We need a lid for the back of a servo motor, 3,000 a year. It comes off when the encoder is serviced and has to keep a hose out (IP65) when it is on.

It lies on the rear housing's end face, 54.35 mm wide and 54.7 mm high, with each corner cut back about 9.5 mm. Mounting screws are reached along those corners, so they must stay open. Four M2.5 button screws go in at (14.5, 23.9) mm from the axis, to the right and up as seen from the shaft end, and at its quarter turns. A rubber ring, 52 outside and 48 inside, lies in a seat in the housing and stands 0.2 mm proud; pressed flush, it pushes back with about 250 N in all. Inside, the nearest moving part is a screw head 0.7 mm in front of the end face. There are about 18 mm free behind the end face.

The job is to stay flat against the rubber between four screws, and a plain plate does that. I laser it from 3 mm DC01 steel, deburr it and paint it. It needs no tool.

The thickness comes from the gasket. The screws are 39.5 mm apart and each side takes about 63 N. Counted as a strip 10 mm wide, 3 mm steel bows 0.01 mm. At 1 mm the same load would bow it about 0.3 mm. The rubber eases as the plate lifts, so it would settle near 0.12 mm, and the middle of each side would lose over half of its 0.2 mm of squeeze.

The outline follows the housing's end, corners included. The inner face is flat, because the screw head leaves only 0.7 mm. The holes are 2.9 mm, enough play for M2.5 screws in a cast part.

The part in FreeCAD (millimetres):

```python
"""Rear cover, on the motor's axis, with y up and z toward the shaft end.

The outer face is at z = 0; the inner face, at z = 3, lies on the housing's end.
"""

import math
import FreeCAD as App
import Part
from FreeCAD import Vector

BODY, BODY_LENGTH, SEAM = 55, 110, 69.5
RELIEF, RELIEF_R, EDGE_R = 9.5, 5, 0.8
COVER_T = 3
REAR_LENGTH = BODY_LENGTH - SEAM - COVER_T
REAR_DRAFT = 0.5
REAR_INSET = REAR_LENGTH * math.tan(math.radians(REAR_DRAFT))
TIE_AT = (14.5, 23.9)
COVER_HOLE = 2.9


def polar(r, angle):
    return (r * math.cos(math.radians(angle)), r * math.sin(math.radians(angle)))


def circle_of(r, count, start=0):
    return [polar(r, start + 360 * k / count) for k in range(count)]


TIE_PLACES = circle_of(math.hypot(*TIE_AT), 4, math.degrees(math.atan2(TIE_AT[1], TIE_AT[0])))


def upright_edges(shape, length):
    return [e for e in shape.Edges if abs(e.CenterOfMass.z - length / 2) < 0.01]


def body_section(length, inset=0, top=BODY / 2):
    """The square with four relieved corners that runs the length of the body."""
    half = BODY / 2 - inset
    section = Part.makeBox(2 * half, top + half, length, Vector(-half, -half, 0))

    side = 2 * (RELIEF + inset)
    relief = Part.makeBox(side, side, length, Vector(-side / 2, -side / 2, 0))
    relief = relief.makeFillet(RELIEF_R + inset, upright_edges(relief, length))
    for x in (-BODY / 2, BODY / 2):
        for y in (-BODY / 2, BODY / 2):
            section = section.cut(relief.translated(Vector(x, y, 0)))

    corners = [e for e in upright_edges(section, length)
               if max(abs(e.CenterOfMass.x), abs(e.CenterOfMass.y)) > half - 0.01]
    return section.makeFillet(EDGE_R - inset, corners)


cover = body_section(COVER_T, REAR_INSET)
for x, y in TIE_PLACES:
    cover = cover.cut(Part.makeCylinder(COVER_HOLE / 2, COVER_T + 2, Vector(x, y, -1)))

result = cover
Part.show(result)
```
